Design the turning shell of a hub motor wheel: 600 a year, wet streets.

Datum: the joint face of the inboard cover; distances run outboard.
- Cover: six M4 screws on a 160 mm circle, from 30° every 60°; a 147.9 mm spigot; a 1.5 mm O-ring at the bore's mouth.
- Steel magnet ring, 147.94 mm outside, from 10 to 33 mm, turning 0.5 mm from a fixed stator, whose windings reach 37.5 mm.
- Bearing 35 × 11 mm, from 40 to 51 mm.
- Brake: fixed body 87 mm across, ending at 45.5 mm; from 38.5 mm on, its hole is 54 mm wide. Its floating rotor, at 41.5 to 43.5 mm, has a hexagonal hole 42.2 mm across flats and takes 5 N m.
- Tyre: bore 165 mm, 40 mm wide from the datum, stretched on and levered off outboard. Twelve ribs, 10 mm round and 38 mm long, stand 4 mm inward, from 15° every 30°. Worst torque 35 N m.
- Cover disc: bonded at 43 mm, radius 65 to 83 mm; its hollow reaches 53.7 mm at the centre.

With 0.5 mm between magnets and stator, the magnet bore and bearing seat must run true to each other. Both open inboard, so one chucking cuts them together. The magnet ring carries the flux, which lets the shell be aluminium 6061-T6. At 600 a year it is turned, and needs no casting tool.

The bore is 148 mm, 0.06 over the ring for glue, with a step at 33 mm as its stop. A bevel at the mouth houses the O-ring. The bearing seat is 34.98 mm, a light press.

Round that seat a hexagon boss, 42 mm across flats, drives the brake's rotor; its thinnest wall is 3.5 mm. The pocket about it has a radius of 46 mm and clears the brake.

The tyre's seat is 168 mm, so the tyre grips. Twelve milled grooves, 4 mm deep, take its ribs and leave 6 mm of wall. A flange only 3 mm high retains the tyre yet lets it be levered over. The outboard end is closed against water.

The model, in CadQuery:

```python
"""Rim. The boss of its bearing is a hexagon that drives the brake's rotor; grooves across its seat drive the tyre.
z points outboard, and the joint face of the inboard cover lies at z = 8."""

import math
import cadquery as cq

PITCH = {3: 0.5, 4: 0.7, 5: 0.8, 6: 1.0, 8: 1.25}
RIM_R, RIM_Z, FLANGE_R, ROTOR_R, COVER_PCD = 84, (8, 48), 87, 74, 160
TYRE_RIBS, RIB_D, RIB_PCD, RIB_END = range(15, 360, 30), 10, 170, 46  # in grooves between the cover's screws
BRAKE_HEX = 42
BRAKE_ROOM = (46, 55)
RIM_PROFILE = [(76, 8), (83.5, 8), (RIM_R, 8.5), (RIM_R, 48), (FLANGE_R, 48), (FLANGE_R, 50.5), (86.5, 51), (55, 51), (48, 58), (22, 58), (22, 61), (21.5, 61.5), (0, 61.5), (0, 59.5), (15, 59.5),
               (15, 59), (17.49, 59), (17.49, 48.5), (18, 48), (72, 48), (72, 41), (ROTOR_R, 41), (ROTOR_R, 10)]
LEAD_IN = 0.5


def polar(radius, angle):
    return radius * math.cos(math.radians(angle)), radius * math.sin(math.radians(angle))


def circle_of(pcd, angles):
    return [polar(pcd / 2, a) for a in angles]


def posts(points, d, length):
    """Cylinders that rise from the joint face."""
    return cq.Workplane("XY", origin=(0, 0, RIM_Z[0])).pushPoints(points).circle(d / 2).extrude(length)


def tapped(body, points, m, depth):
    """Blind threads, with the core hole three pitches deeper."""
    return body.cut(posts(points, m, depth)).cut(posts(points, m - PITCH[m], depth + 3 * PITCH[m]))


def cover_bolts():
    return circle_of(COVER_PCD, range(30, 360, 60))


(radius, floor), face = BRAKE_ROOM, RIM_Z[1]
brake_room = (
    cq.Workplane("XY", origin=(0, 0, face))
    .circle(radius)
    .polygon(6, BRAKE_HEX / math.cos(math.radians(30)))
    .extrude(floor - face)
)
rim = (
    cq.Workplane("XZ")
    .polyline(RIM_PROFILE)
    .close()
    .revolve(360, (0, 0, 0), (0, 1, 0))
    .cut(brake_room)
    .edges("%LINE")
    .edges(cq.selectors.BoxSelector((-BRAKE_HEX, -BRAKE_HEX, face - 0.01), (BRAKE_HEX, BRAKE_HEX, face + 0.01)))
    .chamfer(LEAD_IN)
)
rim = tapped(rim, cover_bolts(), 4, 10)
rim = rim.cut(posts(circle_of(RIB_PCD, TYRE_RIBS), RIB_D, RIB_END - RIM_Z[0]))

result = rim
```
